A quadcopter's leg is a carbon tube, 16 mm outside and 14 mm inside, and this part fixes it under the body's 2 mm bottom plate. Take as datum the point where the leg's axis meets the plate's underside. The axis leans 20° outward from the vertical.

The tube starts 6.2 mm down the axis and has a 3.2 mm cross hole 15 mm down, running fore and aft. The plate has a 16 mm window centred 1.55 mm outboard of the datum. Round the same centre it has four M3 holes, 24.5 mm across by 27 mm fore and aft, with screws coming from above.

In a hard landing the ground pushes up with 75 N at a point 75 mm outboard and 205 mm below. The tube must not turn or work loose, yet users replace it with hand tools. Quantity: 8,000 a year.

The landing load tries to lever the socket off the plate: it tips about the outboard screws, and 75 N x 61 mm over the 24.5 mm to the inboard ones, two in a row, is about 93 N a screw. Threads cut in plastic would wear with repairs, so each ear has a 6 mm deep hole for a brass insert. The flange is 4 mm thick, and a tapered spigot 1.2 mm high centres it in the window.

It is moulded in PA6-GF30, with the leg's axis along the pull so that the deep bore needs no slanted core. Slides form the side bosses. A moulded bore has draft and would grip the tube at one end only, so the seat is milled parallel, to 15.96 mm. The insert holes are drilled afterwards, since they stand 20° off the pull.

A shoulder takes the tube's push. One M3 cross bolt passes the tube's hole, which stops it turning, and draws a 1.8 mm slit shut round it. Its nut sits in a hexagonal pocket, so one key is enough.

The part in build123d (millimetres):

```python
"""Leg socket."""

import math
from build123d import *

DRAFT, BORE_DRAFT = 1, 0.6
M3_CLEAR = 3.2
M3_INSERT = 4
LEAD_IN = 0.3
NUT_POCKET = 5.7  # across the pocket's flats; an ISO 10511 M3 nut has 5.5
PLAY = 0.2  # round what is located in or by a moulding
GRIP = 0.04  # a clamp's bore is so much smaller than its tube
BOTTOM_Z = 215
LEG_WINDOW = 16
TUBE_D = 16
SPLAY = 20
SKID_X = 128.5
LEG_L = 200
SLEEVE_D = 19
SKID_Z = SLEEVE_D / 2
LEG_X = SKID_X - (BOTTOM_Z - SKID_Z) * math.tan(math.radians(SPLAY))
LEG_SPAN = (BOTTOM_Z - SKID_Z) / math.cos(math.radians(SPLAY))
SOCKET_X, SOCKET_GRID = 55.25, (24.5, 27)
FLANGE_T, FLANGE_EAR_R, SOCKET_D, SOCKET_L, SOCKET_SLIT = 4, 3.9, 20.8, 22, 1.8
SOCKET_INSERT_L = 6
SPIGOT_H, SPIGOT_TAPER = 1.2, 25  # centres the socket in the plate's window
CROSS_BOLT, CROSS_HEAD, CROSS_NUT = 15, 10.8, 9.8
TEE_STOP = 12.5
SOCKET_STOP = LEG_SPAN - TEE_STOP - LEG_L
SIDES = (1, -1)


def grid(x, y, at=(0, 0)):
    """The four corners of a pattern x by y."""
    return [(at[0] + i * x / 2, at[1] + j * y / 2) for i in SIDES for j in SIDES]


def drafted(sketch, z0, z1):
    """A sketch raised from z0 to z1, narrowing on the way by the mould's draft."""
    solids = []
    for face in sketch.faces():
        prism = Solid.extrude(face, (0, 0, abs(z1 - z0)))
        walls = [wall for wall in prism.faces() if abs(wall.normal_at().Z) < 0.5]
        solid = prism.draft(walls, Plane.XY, DRAFT)
        solids.append(Pos(0, 0, z0) * (solid if z1 > z0 else solid.mirror(Plane.XY)))
    return solids


def oblong(size, radius, places=((0, 0),)):
    with BuildSketch(mode=Mode.PRIVATE) as sketch:
        with Locations(*places):
            RectangleRounded(size[0], size[1], radius)
    return sketch.sketch


def hexagon(flats, places=((0, 0),), turn=0):
    with BuildSketch(mode=Mode.PRIVATE) as sketch:
        with Locations(*places):
            RegularPolygon(flats / 2, 6, major_radius=False, rotation=turn)
    return sketch.sketch


def rod(d, start, end):
    start, end = Vector(start), Vector(end)
    return Solid.make_cylinder(d / 2, (end - start).length, Plane(start, z_dir=end - start))


def core_pin(d, tip, root):
    """A drafted round, here the socket's outside: d at its tip, widening toward its root."""
    tip, root = Vector(tip), Vector(root)
    length = (root - tip).length
    return Solid.make_cone(d / 2, d / 2 + length * math.tan(math.radians(BORE_DRAFT)), length, Plane(tip, z_dir=root - tip))


def lead_in(d, mouth, inward, size=LEAD_IN):
    """The chamfer at the mouth of a bore."""
    return Solid.make_cone(d / 2 + size, d / 2 - size, 2 * size, Plane(mouth, z_dir=inward))


def insert_hole(d, mouth, floor):
    return rod(d, mouth, floor) + lead_in(d, mouth, Vector(floor) - Vector(mouth))


def hollow_corners(sketch):
    """The re-entrant corners of a sketch's outline."""
    face = sketch.faces()[0]
    ring = [Vector(0.2 * math.cos(k * math.pi / 12), 0.2 * math.sin(k * math.pi / 12)) for k in range(24)]
    return [v for v in face.outer_wire().vertices() if sum(face.is_inside(Vector(v) + step) for step in ring) > 13]


LEG_WAY = Vector(math.sin(math.radians(SPLAY)), 0, -math.cos(math.radians(SPLAY)))
LEG_PLANE = Plane((0, 0, 0), x_dir=(0, 1, 0), z_dir=LEG_WAY)  # z down the leg, x along the cross bolt
SOCKET_SCREWS = grid(*SOCKET_GRID, (SOCKET_X - LEG_X, 0))


def socket_moulding(seat):
    """The leg socket round this tube seat, without its insert holes."""
    bolt = LEG_WAY * CROSS_BOLT
    with BuildPart() as socket:
        add(core_pin(SOCKET_D, LEG_WAY * SOCKET_L, LEG_WAY * -5))
        split(bisect_by=Plane.XY.offset(-1), keep=Keep.BOTTOM)
        with BuildSketch(mode=Mode.PRIVATE) as flange:
            with Locations((SOCKET_X - LEG_X, 0)):
                Rectangle(SOCKET_GRID[0] + 3.5, SOCKET_GRID[1] + 1)
            with Locations(*SOCKET_SCREWS):
                Circle(FLANGE_EAR_R)
            fillet(hollow_corners(flange), 3)
        add(drafted(flange.sketch, -FLANGE_T, 0))
        add([Solid.make_cone(FLANGE_EAR_R - 0.1, 3, SOCKET_INSERT_L - FLANGE_T, Plane((x, y, -FLANGE_T), z_dir=(0, 0, -1))) for x, y in SOCKET_SCREWS])
        spigot = LEG_WINDOW / 2 - PLAY / 2
        add(Solid.make_cone(spigot, spigot - SPIGOT_H * math.tan(math.radians(SPIGOT_TAPER)), SPIGOT_H, Plane((SOCKET_X - LEG_X, 0, 0))))
        # Bosses for the cross bolt, which pins the tube and draws the slit shut; its nut sits in a pocket
        for side, reach in ((-1, CROSS_HEAD), (1, CROSS_NUT + 2.4)):
            add(Solid.make_cone(4.7, 4.4, reach - 6, Plane(bolt + Vector(0, 6 * side, 0), z_dir=(0, side, 0))))
        extrude(Plane(bolt + Vector(0, CROSS_NUT, 0), z_dir=(0, 1, 0)) * hexagon(NUT_POCKET), 3, mode=Mode.SUBTRACT)
        add(rod(M3_CLEAR, bolt - Vector(0, 15, 0), bolt + Vector(0, 15, 0)), mode=Mode.SUBTRACT)
        # Tube seat with a shoulder, a relief above it, and the clamping slit
        add(seat, mode=Mode.SUBTRACT)
        add(Solid.make_cone(TUBE_D / 2 - 0.5, TUBE_D / 2 + 0.5, 1, LEG_PLANE.offset(SOCKET_L - 1)), mode=Mode.SUBTRACT)
        add(Solid.make_cone(6.2, 6.5, SOCKET_STOP + 0.1, LEG_PLANE).split(Plane.XY.offset(-2.5), Keep.BOTTOM), mode=Mode.SUBTRACT)
        add(LEG_PLANE * drafted(oblong((SOCKET_SLIT, SOCKET_D + 4), 0.4), SOCKET_L, SOCKET_STOP + 3)[0], mode=Mode.SUBTRACT)
    return socket.part


with BuildPart() as socket:
    add(socket_moulding(rod(TUBE_D - GRIP, LEG_WAY * SOCKET_STOP, LEG_WAY * (SOCKET_L + 1))))
    add([insert_hole(M3_INSERT, (x, y, 0), (x, y, -SOCKET_INSERT_L)) for x, y in SOCKET_SCREWS], mode=Mode.SUBTRACT)

result = socket.part
```
